A robot shows its state by a blue line of light round its face, which should look even and not like a row of dots. The face's edge is a closed, symmetrical curve about 100 mm wide and 124 mm high. From the chin up, each side has arcs of radius 38 mm over 62 degrees, 142 mm over 31 degrees and 27 mm over 68 degrees, and a flat arc closes the brow. An LED strip 2 mm wide and 0.8 mm thick, 2 W in all, is stuck to the flat front with its middle 3.3 mm inside that edge. A dark panel begins 6 mm inside the edge. From 82 to 108 mm above the chin the front is open for a camera, up to 45.3 mm to each side of the middle. Indoor use, 1,000 a year.

To blur the single LEDs, the light has to pass through some thickness of milky plastic before it leaves. Acrylic does that and moulds well. A mould also forms the channel for the strip, which would otherwise have to be milled along the whole curve. Sides square to the face would drag along the steel as the ring leaves the mould, so those of band and channel have 1 degree of draft: both narrow toward the front. That shifts the sides by 0.04 mm at most.

The band is 5 mm wide at its back and 3 mm high. It starts 0.8 mm inside the face's edge and so ends 0.2 mm short of the dark panel. In its back lies a channel 2.4 mm wide at its mouth and 1.2 mm deep, with at least 0.18 mm of play on each side of the strip and 0.4 mm above it. That leaves 1.8 mm of acrylic in front of the LEDs, and two feet of 1.3 mm that are glued to the face. Beside the camera's opening the inner foot has 0.4 mm of face behind it at most, and at the opening's upper corners the band bridges it; the glue on the rest has to hold it there.

The LEDs lie 2.2 mm under the front face, and their light only blends if they stand about as close together as that. The strip must therefore have a pitch of 2 mm at most, some 170 LEDs round the face. Its pitch isn't settled yet, and with a coarser one the dots would show.

Both front edges have a 0.8 mm chamfer, which sends some of the light sideways, so the ring is also seen from beside the robot.

The model, in CadQuery:

```python
"""Light ring. It spreads the light of the strip that lies in its back.

The back is z = 0, and the chin lies at y = 320, so the origin is far below the face.
"""

import math
import cadquery as cq

CHIN = 320
FACE_ARCS = [(38, 62), (142, 31), (27, 68)]  # up from the chin, (radius, angle); the brow's arc closes the ring
LIGHT_RING, LED_STRIP = (0.8, 5, 3), (2, 0.8)  # from the edge, width, height; the strip under it
DRAFT, EDGE = 1, 0.8  # degrees by which the sides lean, so that the ring leaves its mould; chamfer of the front edges


def face_outline(inset, z):
    """The ring round the face, so much inside its edge, at height z: u to the left, v up."""
    on_arc = lambda centre, r, angle: centre + cq.Vector(math.sin(math.radians(angle)), -math.cos(math.radians(angle))) * r
    here, heading, arcs = cq.Vector(0, CHIN), 0, []
    for r, angle in (*FACE_ARCS, (None, 180 - sum(angle for _, angle in FACE_ARCS))):
        r = r or here.x / math.sin(math.radians(heading))
        centre = on_arc(here, -r, heading)
        arcs.append([on_arc(centre, r - inset, heading + angle * part) for part in (0, 0.5, 1)])
        here, heading = on_arc(centre, r, heading + angle), heading + angle
    arcs += [[cq.Vector(-p.x, p.y) for p in arc[::-1]] for arc in arcs[::-1]]
    outline = cq.Workplane("XY", origin=(0, 0, z)).moveTo(arcs[0][0].x, arcs[0][0].y)
    for _, middle, end in arcs:
        outline = outline.threePointArc(middle, end)
    return outline.close().val()


def face_band(inset, width, height, edge=0):
    """Inset and width are those at the back; it narrows by the draft toward the front, where edge is its chamfer."""
    lean = (height - edge) * math.tan(math.radians(DRAFT))
    levels = [(0, 0), (height - edge, lean)] + [(height, lean + edge)] * bool(edge)
    outer = cq.Solid.makeLoft([face_outline(inset + less, z) for z, less in levels], True)
    inner = cq.Solid.makeLoft([face_outline(inset + width - less, z) for z, less in levels], True)
    return cq.Workplane(obj=outer).cut(cq.Workplane(obj=inner))


(inset, width, height), (strip, thick) = LIGHT_RING, LED_STRIP
channel = face_band(inset + (width - strip) / 2 - 0.2, strip + 0.4, thick + 0.4)
band = face_band(inset, width, height, EDGE)

result = band.cut(channel)
```
